On this exoskeleton the powered elbow stands well outside the operator's arm. I need the link that reaches inward from it to the force sensor at his forearm.

Datum is the pilot on the elbow hub's end face: 25 across, standing 7 out. Round it are four M5 threads on a 42 square, and a 5 mm pin stands 6 out, 40 inboard. The hub's face ends 55 inboard.

At the other end the sensor's bracket stands on the link's front, 12 thick and 70 wide, centred 331 inboard. It has M5 threads at 0 and ±25 across, and blind holes for 5 mm pins at ±12.5. The bracket's screws come from behind, the hub's from the front.

The hand is 414 inboard and pushes or pulls with 100 N along the forearm, square to the hub's face. Some spring is acceptable; weight hangs on the elbow motor. Four a year, indoors.

Bending decides this one. A pull of 100 N at the hand makes 100 × (414 - 21) = 39 N m at the inboard hub screws. I take 6061 plate, 70 × 10. At those screws, less their holes and counterbores, the section modulus is about 870 mm³, so the stress is 45 MPa. The hand moves by about 5 mm, which is the price of a light flat link.

The blank is laser-cut. Pilot bore, counterbores and pin holes are then made on the mill, since they set the sensor's place. The hub's M5 heads sink 5 into the front. A blind hole takes the pin at 40, which stops the link turning about the pilot.

The inboard end is cut at 337, flush with the bracket's far face. Its two pin holes are reamed 0.02 under size to hold their pins. Outboard the plate ends 38 past the pilot, with 18 mm bevels.

CAD program (CadQuery, mm):

```python
"""Forearm plate. x inward from the pilot, z forward."""

import math
import cadquery as cq

CLEAR = {3: 3.4, 4: 4.5, 5: 5.5, 6: 6.6, 8: 9}
COUNTERBORE = {4: 8, 5: 10, 6: 11, 8: 15}
PRESS = 0.02  # taken off the hole of a driven pin
DOWEL, DOWEL_L = 5, 12  # ISO 2338 and DIN 7979
LEAD = 0.5  # lead-in chamfer
FOREARM_L = 337
FOREARM_W = 70
FOREARM_T = 10
FOREARM_NOSE = 38
FOREARM_SCREWS = 42
FOREARM_CORNER, FOREARM_DOWEL = 18, (40, 0)
PLUG_D = 25
SENSOR_BLOCK = (80, 76, 12)
SENSOR_BLOCK_SCREWS = 25


def forearm_outline():
    half = FOREARM_W / 2
    upper = [(FOREARM_L, half), (FOREARM_CORNER - FOREARM_NOSE, half), (-FOREARM_NOSE, half - FOREARM_CORNER)]
    return upper + [(x, -y) for x, y in upper[::-1]]


def dowel_hole(depth):
    """Blind, with the cone of the drill's point."""
    r = DOWEL / 2
    tip = depth + r / math.tan(math.radians(59))
    return (
        cq.Workplane("XZ")
        .polyline([(0, 0), (r, 0), (r, depth), (0, tip)])
        .close()
        .revolve(360, (0, 0), (0, 1))
    )


TIP_SCREWS = [(FOREARM_L - SENSOR_BLOCK[2] / 2, k * SENSOR_BLOCK_SCREWS) for k in (-1, 0, 1)]
TIP_DOWELS = [(FOREARM_L - SENSOR_BLOCK[2] / 2, s * SENSOR_BLOCK_SCREWS / 2) for s in (-1, 1)]
FOREARM_SINK = 5

forearm = (
    cq.Workplane("XY")
    .polyline(forearm_outline())
    .close()
    .extrude(FOREARM_T)
    .faces(">Z")
    .workplane(origin=(0, 0, 0))
    .hole(PLUG_D)
    .edges("%CIRCLE")
    .chamfer(LEAD)
)
forearm = (
    forearm.faces(">Z")
    .workplane(origin=(0, 0, 0))
    .rarray(FOREARM_SCREWS, FOREARM_SCREWS, 2, 2)
    .cboreHole(CLEAR[5], COUNTERBORE[5], FOREARM_SINK)
    .faces(">Z")
    .workplane(origin=(0, 0, 0))
    .pushPoints(TIP_SCREWS)
    .hole(CLEAR[5])
    .faces(">Z")
    .workplane(origin=(0, 0, 0))
    .pushPoints(TIP_DOWELS)
    .hole(DOWEL - PRESS)
    .cut(dowel_hole(DOWEL_L / 2 + 1).translate((*FOREARM_DOWEL, 0)))
)

result = forearm
```
